Two of these gears sit on the arm tips of a toy windmill, and children also use them in other models to turn a drive through 90 degrees. That makes 40,000 a year.

Kit standard: 20 teeth, module 1.25, meshing with its own kind on intersecting axes.

Datum: the joint plane between arm and gear. The gear starts 0.1 mm above it and ends 5 mm above it, flush with the pin that carries it. In a drive through 90 degrees on the kit's 10 mm grid, the other gear's axis crosses this one's 15 mm above the plane, and the same holds from the other gear's side. The pin is 6 mm across with four flats 5.2 mm apart. Its collar, 6.8 mm across, stands 0.75 mm above the plane. The gear must grip the pin by itself, yet come off in the fingers.

In the same layer, the end of a coloured bar lies 15.1 mm from the gear's axis.

On the windmill the gear circles at 82 mm radius and 90 rpm, and may weigh a few grams. Indoor use.

Intersecting axes and equal gears call for a toothed cone at about 45 degrees. Its tips reach 26.6 mm across, which leaves 1.8 mm to the neighbouring bar. Acetal suits teeth that may run dry, and moulding gives them in one shot.

The gear is 4.9 mm thick. A closed rim 1 mm thick behind the tooth gaps ties the teeth together. A 9.2 mm hub stands 0.4 mm proud at the back, so only the hub comes near the arm. It has a 7 mm counterbore, 0.7 mm deep, for the pin's collar.

The kit's grid sets the hub's height and the depth of the tooth gaps. A tooth's tip comes down to 15 - 13.3 = 1.7 mm above the other gear's joint plane, where the rim ends at 1.5 mm. The tooth's inner end lies 10 mm from the other gear's axis, where the gap begins at 9.8 mm. That leaves about 0.2 mm clear at both places. With a hub 0.8 mm proud and gaps that end 0.5 mm further from the axis, the tip would run 0.2 mm into the rim, and the inner end 0.35 mm into the body.

The hole is 6.1 mm with flats at 5.3, which carry the torque. Two small ribs in opposite corners stand 5.95 mm apart and grip the pin by 0.05 mm, so fingers can pull the gear off.

Behind the teeth a ring-shaped recess leaves a web 1.9 mm thick in place of a lump that would sink. Four short slots pass through the web beside the hub. Everything draws along the axis, without slides.

The part in FreeCAD (millimetres):

```python
"""Large gear. z = 0 is its back, 0.1 above the joint plane; the teeth face +z."""

import math
import FreeCAD as App
import Part
from FreeCAD import Vector

PITCH = 10
BEAM = 9.8
HOLE_D = 6.1  # a round hole lets a pin turn, one with flats locks it
COUNTERBORE_D = 7
CATCH = 4.2  # from a hole's middle to the ledge that a pin's lip snaps over
PIN_D = 6
PIN_FLATS = 5.2
GRIP, RIB_W, RIB_LAND, RIB_RAMP = 0.05, 1.2, 1, 0.5  # a push fit bears on two small ribs, which spring it oval: their interference, width, land and ramps
LEAD_IN = 0.3
KIT_MODULE = 1.25
BEVEL_T, BEVEL_HUB, BEVEL_HUB_D, BEVEL_BACK, BEVEL_TIP_DEPTH, BEVEL_CORE = 4.9, 0.4, 9.2, 1, 2.2, 3  # the low hub keeps the rim 0.2 clear of a crossing gear's tips
BEVEL_SLOT_L, BEVEL_SLOT_W, BEVEL_SLOT_R = 3.3, 1.1, 5

ORIGIN, Z_AXIS = Vector(0, 0, 0), Vector(0, 0, 1)


def post(d, z0, z1):
    """A round post or hole, d across, from z0 to z1."""
    return Part.makeCylinder(d / 2, z1 - z0, Vector(0, 0, z0))


def keyed(d, flats, z):
    """The kit's section: a circle with four flats."""
    r, f = d / 2, flats / 2
    c = math.sqrt(r**2 - f**2)
    m = r * math.sqrt(0.5)
    edges = []
    for i in range(4):
        turn = App.Rotation(Z_AXIS, 90 * i)
        after = App.Rotation(Z_AXIS, 90 * (i + 1))
        start = turn.multVec(Vector(f, -c, 0)) + Vector(0, 0, z)
        end = turn.multVec(Vector(f, c, 0)) + Vector(0, 0, z)
        middle = turn.multVec(Vector(m, m, 0)) + Vector(0, 0, z)
        following = after.multVec(Vector(f, -c, 0)) + Vector(0, 0, z)
        edges.append(Part.LineSegment(start, end).toShape())
        edges.append(Part.Arc(end, middle, following).toShape())
    return Part.Wire(edges)


def polygon(points):
    """A closed wire through the points."""
    return Part.makePolygon(points + points[:1])


def turned(profile):
    """A profile of (radius, z) revolved about z."""
    return Part.Face(polygon([Vector(r, 0, z) for r, z in profile])).revolve(ORIGIN, Z_AXIS, 360)


def keyed_loft(sections):
    """A keyed peg or hole through (z, how much larger than an axle)."""
    return Part.makeLoft([keyed(PIN_D + more, PIN_FLATS + more, z) for z, more in sections], True, True)


def axle_ribs(z):
    """Two ribs about z, in opposite corners of a keyed hole."""
    land, end = RIB_LAND / 2, RIB_LAND / 2 + 2 * RIB_RAMP
    crest, root = (PIN_D - GRIP) / 2, HOLE_D - (PIN_D - GRIP) / 2
    ring = turned([(root, -end), (crest, -land), (crest, land), (root, end)])
    box = Part.makeBox(RIB_W, PITCH, PITCH, Vector(-RIB_W / 2, -PITCH / 2, -PITCH / 2))
    return ring.common(box.rotated(ORIGIN, Z_AXIS, 45)).translated(Vector(0, 0, z))


def grip_hole(body, z0, z1, ribs):
    """A keyed hole with a lead-in at each end. Its flats carry the torque; two ribs grip the axle, and slide on it under a thumb."""
    free = HOLE_D - PIN_D
    hole = keyed_loft([(z0, free + LEAD_IN), (z0 + LEAD_IN, free), (z1 - LEAD_IN, free), (z1, free + LEAD_IN)])
    return body.cut(hole).fuse(axle_ribs(ribs).Solids)


def tip_radius(teeth):
    return KIT_MODULE * (teeth + 1.3) / 2


def bevel_teeth(teeth, face_z, gap_floor):
    """A toothed cone from z = 0 up to its face."""
    tip = tip_radius(teeth)
    face, root = tip - 2.4, tip - 3.9  # the gaps clear the inner ends of a crossing gear's teeth by 0.2
    blank = turned([(0, 0), (tip, 0), (tip, face_z - BEVEL_TIP_DEPTH), (face, face_z), (0, face_z)])
    sections = []
    for z, inner, land in ((gap_floor, root + 1.5, 0.9), (face_z, root, 0.6)):
        floor, mouth = inner * math.pi / teeth * 0.55, (tip + 0.2) * math.pi / teeth - land / 2 + 0.1
        sections.append(polygon([Vector(inner, -floor, z), Vector(tip + 0.2, -mouth, z), Vector(tip + 0.2, mouth, z), Vector(inner, floor, z)]))
    gap = Part.makeLoft(sections, True, True)
    return blank.cut([gap.rotated(ORIGIN, Z_AXIS, (180 + 360 * i) / teeth) for i in range(teeth)])


teeth = 20

part = bevel_teeth(teeth, BEVEL_T - BEVEL_HUB, BEVEL_BACK).translated(Vector(0, 0, BEVEL_HUB))
part = part.fuse(post(BEVEL_HUB_D, 0, BEVEL_HUB))
part = part.cut(post(COUNTERBORE_D, 0, BEAM / 2 - CATCH))
part = grip_hole(part, BEAM / 2 - CATCH, BEVEL_T, BEVEL_CORE)
part = part.cut(turned([(BEVEL_HUB_D / 2, BEVEL_HUB), (9.4, BEVEL_HUB), (8.6, BEVEL_CORE), (BEVEL_HUB_D / 2 + 0.1, BEVEL_CORE)]))  # cored from behind
slot = Part.makeBox(BEVEL_SLOT_W, BEVEL_SLOT_L, BEVEL_T, Vector(BEVEL_SLOT_R - BEVEL_SLOT_W / 2, -BEVEL_SLOT_L / 2, 0))
part = part.cut([slot.rotated(ORIGIN, Z_AXIS, 90 * i) for i in range(4)])

result = part.removeSplitter()
Part.show(result)
```
